A driver who yanks the cable of a car-charging plug, with up to 150 N, must not load the crimps in its nose. Inside the handle, this clamp holds the cable to one shell.

Datum: the cable's axis, which lies in the handle's parting plane. The cable is 16.5 mm across with a soft jacket. On the shell's side, a rib 2.4 mm wide has a groove of 7.5 mm radius about the axis. Two bosses, 6.6 mm across and 11 mm to each side of the axis, end at the parting plane and take 2.9 mm screws with heads 5.5 across and 2.4 high.

The other shell leaves a space 30 mm wide and 14 mm deep above the plane. The place can be damp, from -30 °C to cable heat. 30,000 a year.

The clamp must keep a soft jacket squeezed for years, in a narrow handle. Glass-filled nylon is stiff and creeps little, and a moulding can combine arch and ears in one piece.

The arch has an inside radius of 7.5 mm. With the shell's groove it closes the cable from 16.5 to 15 mm. Its ears land on the bosses at the parting plane, so the squeeze doesn't depend on the screwdriver. The arch is 3 mm thick and tops out at 10.5 mm, inside the 14 mm available.

The bore is smooth, so friction alone must carry the 150 N. At a coefficient of about 0.3, arch and groove together must press on the jacket with 150 / 0.3 = 500 N. The squeeze is fixed in millimetres, not in newtons, and a soft jacket relaxes with heat and years, so this hold is not yet proven. Before the mould is made, a clamped cable must be pulled with 150 N, both new and after ageing in heat. If it slips, the arch needs two ribs round its bore, 1 mm wide and 0.5 mm high, which still leave the mould without slides.

At 28 mm overall, the ears just fit the handle. The screws stand so close to the cable that their heads need 5.7 mm recesses cut into the arch's flanks. About 1.4 mm of wall remains there. The ears are 3.5 mm thick, with 3.3 mm holes.

The clamp is 8 mm long along the cable, and parts at its feet, so the mould needs no slides.

CAD program (build123d, mm):

```python
"""Cable clamp."""

import math
from build123d import *

CABLE_D = 16.5
GRIP_R = CABLE_D / 2 - 0.75
CLAMP_PITCH = 22
CLAMP_EAR = 3.5
CUT = Mode.SUBTRACT


def pair(x, y, pitch):
    return [(x - pitch / 2, y), (x + pitch / 2, y)]


def posts(places, d, tip, root, draft=1.0):
    """Bosses or holes along z, d across at the tip and widening toward the root."""
    length, way = abs(root - tip), (0, 0, root - tip)
    planes = [Plane((x, y, tip), x_dir=(1, 0, 0), z_dir=way) for x, y in places]
    if not draft:
        return [Solid.make_cylinder(d / 2, length, p) for p in planes]
    return [Solid.make_cone(d / 2, d / 2 + length * math.tan(math.radians(draft)), length, p) for p in planes]


with BuildPart() as clamp:
    with BuildSketch(Plane.XZ):
        Circle(GRIP_R + 3)
        Rectangle(CLAMP_PITCH + 6, 2 * CLAMP_EAR)
        Circle(GRIP_R, mode=CUT)
    extrude(amount=5, both=True)
    with BuildSketch():
        SlotOverall(CLAMP_PITCH + 6, 8)
    extrude(amount=CABLE_D, taper=1, mode=Mode.INTERSECT)
    add(posts(pair(0, 0, CLAMP_PITCH), 3.3, 0, 5, 0) + posts(pair(0, 0, CLAMP_PITCH), 5.7, CLAMP_EAR, CABLE_D), mode=CUT)

result = clamp.part
```
